- Supports a depth camera that looks down through a window under a robot's screen.
- Datum: the window's centre, on the outer face of the sloping sheet that holds it.
- The camera's back must lie 16 mm behind that face and parallel to it.
- Camera: 70 x 18 x 12 mm, 30 g, two M3 threads in its back, 44 mm apart and central. Its plug leaves at one end.
- On both sides stand the column's cheeks, 1.5 mm sheet steel, with 161 mm between their inner faces. They are welded up and painted before the camera goes in.
- Cables to the screen pass the camera on the side toward the robot's rear.
- The screen's housing goes on last. Its underside then lies 21 mm behind the datum, measured square to the sloping sheet.
- Load: the camera's weight and vibration from the floor. The aim must hold.
- 400 a year, one for each robot.

The window takes up the sloping sheet in front of the camera, so the two cheeks carry the support, a straight strip from one to the other. It is mild steel because it is welded to them. It is cut by laser and has no bends, so nothing but its place in the weld jig sets the camera's angle.

The strip is 160.8 mm long, which leaves 0.1 mm at each end for the seam. It is 14 mm wide, narrower than the 18 mm camera, so it takes no room from the cables toward the robot's rear. Above it about 3 mm is left to the screen's housing, too little for a cable. That still gives 5.3 mm of metal beside each hole. At 2 mm thick it carries 0.3 N, so it does not sag noticeably.

Two 3.4 mm holes, 44 mm apart in the middle, take M3 screws from behind. The camera's plug then has about 45 mm to the cheek. The screws go in before the screen's housing and need button heads: these are 1.65 mm high and clear it by over 1 mm, where 3 mm cap heads would touch it.

CAD program (build123d, mm):

```python
"""Camera bridge."""

from math import radians, tan
from build123d import *

SKIN_T = 1.2
COLUMN_T = 1.5
FRAME_T = 2
SEAM = 0.1  # gap in a welded seam
TRAY_L = 700
REAR_Y = TRAY_L / 2
SKIRT_Z = 103
NOSE_Y = -412
NOSE_LEAN = 24
EYE_X = 131
EYE_Z = 145
COLUMN_X = 82
COLUMN_FRONT = -412
KNEE_Z = 1047
CHIN_Y = -452
CHIN_SLOPE = 32
CHIN_Z = KNEE_Z + (COLUMN_FRONT - CHIN_Y) * tan(radians(CHIN_SLOPE))
CAMERA_HOLES = 44
CAMERA_BACK = 16
PANEL_Y = REAR_Y + SKIN_T
REAR_EYE_Z = 242
SIDES = (1, -1)  # left, right
BEHIND = (0, 1, 0)
LEFT = (1, 0, 0)
CLEAR = {3: 3.4, 4: 4.5, 5: 5.5, 6: 6.6, 8: 9}  # ISO 273 medium


def grid(place, dx, dy, nx=2, ny=2):
    return [place * Pos((i - (nx - 1) / 2) * dx, (j - (ny - 1) / 2) * dy) for i in range(nx) for j in range(ny)]


def nose_y(z):
    return NOSE_Y + (z - SKIRT_Z) * tan(radians(NOSE_LEAN))


FLIP = Rot(180, 0, 0)
CHIN = Pos(0, (COLUMN_FRONT + CHIN_Y) / 2, (KNEE_Z + CHIN_Z) / 2) * Rot(180 - CHIN_SLOPE, 0, 0)
EYES = [Pos(s * EYE_X, nose_y(EYE_Z), EYE_Z) * Rot(90 - NOSE_LEAN, 0, 0) for s in SIDES]
REAR_EYE = Plane((0, PANEL_Y, REAR_EYE_Z), LEFT, BEHIND).location
CAMERAS = [p * Pos(0, 0, -CAMERA_BACK) * Rot(0, 0, turn) for p, turn in zip([*EYES, CHIN, REAR_EYE], (180, 0, 0, 0))]
CAMERA_SCREWS = [p for c in CAMERAS for p in grid(c * Pos(0, 0, -FRAME_T) * FLIP, CAMERA_HOLES, 0, 2, 1)]


def pierce(places, d, reach=7):
    with Locations(*places):
        Cylinder(d / 2, 2 * reach, mode=Mode.SUBTRACT)


with BuildPart() as bridge:
    with BuildSketch(Plane.XY.offset(-CAMERA_BACK)):
        Rectangle(2 * (COLUMN_X - COLUMN_T - SEAM), 14)
    extrude(amount=-FRAME_T)
    pierce([CHIN.inverse() * p for p in CAMERA_SCREWS[4:6]], CLEAR[3])

result = bridge.part
```
